A food valve's rotor turns in a ball bearing near the end of its housing, and its shaft passes out to a crank. This part closes that end and keeps the bearing in.

From the housing's end face:

- Bearing 25 x 52 x 15 mm in a 52 mm bore, its outer face 1 mm inside. The bore's last 2 mm widen to 53.4 mm at the end face. The cover may touch only the outer ring and leaves it about 0.1 mm of float.
- Shaft 24 mm, turning a quarter turn.
- Housing 84 mm across, with a flat along its underside 39 mm from the axis, and three M5 threads 12 mm deep, equally spaced on a 34 mm radius.
- The crank's back is 17 mm out and sweeps over the screws.
- Product at 0.3 MPa acts between a 52 mm and a 40 mm seal and pushes the rotor outwards with 260 N.
- It is removed for washing, at up to 80 °C.
- 500 needed yearly.

The cover is a turned 304 disc, 84 mm across to finish flush with the housing, save at the flat, where it stands 3 mm proud, and 6 mm thick. Three 5.5 mm holes are drilled after turning.

A 0.9 mm spigot enters the bore. The bearing lies 1 mm inside, so 0.1 mm of float remains and the cover never squeezes the bearing. The spigot is a ring from 46 to 51.8 mm, which bears on the outer ring and stays clear of the seal and the inner ring. Its outside doesn't centre the cover, as it sits in the bore's widened mouth with nearly 0.5 mm to spare all round. The screws do that: their holes let the cover shift 0.25 mm, which the shaft hole can spare.

The rotor's 260 N comes to 87 N for each screw, which is little for an M5. With 16 mm screws, 10 mm enters the housing.

The shaft hole is 25 mm, 0.5 mm clear all round, because the sealing is done further in. Screw heads end 11 mm above the housing and the crank passes at 17 mm, so nothing needs sinking. The outer edge has a 1 mm chamfer.

CAD program (OpenSCAD, mm):

```openscad
// Valve cover.

$fn = 192;

CLEAR_5 = 5.5;
VALVE_D = 84;
VALVE_L = 96;
COVER_T = 6;
COVER_CIRCLE = 34;
BEARING = [25, 52, 15];
VALVE_BORE = BEARING[1];
BEARING_END = 47;
END_FLOAT = 0.1;
SHAFT_D = 24;

HALF = VALVE_L / 2;
COVER_SCREWS = [90, 210, 330];
COVER_SPIGOT = HALF - BEARING_END - END_FLOAT;
COVER_BORE = SHAFT_D + 1;

eps = 0.01;

// Outside and recess of a cover, whose spigot holds the bearing's outer ring.
module cover_shape(bore, opening) {
    recess = bore - 6;
    rotate_extrude()
        polygon([
            [opening / 2, 0],
            [recess / 2, 0],
            [recess / 2, -COVER_SPIGOT],
            [bore / 2 - 0.1, -COVER_SPIGOT],
            [bore / 2 - 0.1, 0],
            [VALVE_D / 2, 0],
            [VALVE_D / 2, COVER_T - 1],
            [VALVE_D / 2 - 1, COVER_T],
            [opening / 2, COVER_T]
        ]);
}

module cover() {
    difference() {
        cover_shape(VALVE_BORE, COVER_BORE);
        for (a = COVER_SCREWS)
            rotate([0, 0, a])
                translate([COVER_CIRCLE, 0, -eps])
                    cylinder(d = CLEAR_5, h = COVER_T + 2 * eps);
    }
}

cover();
```
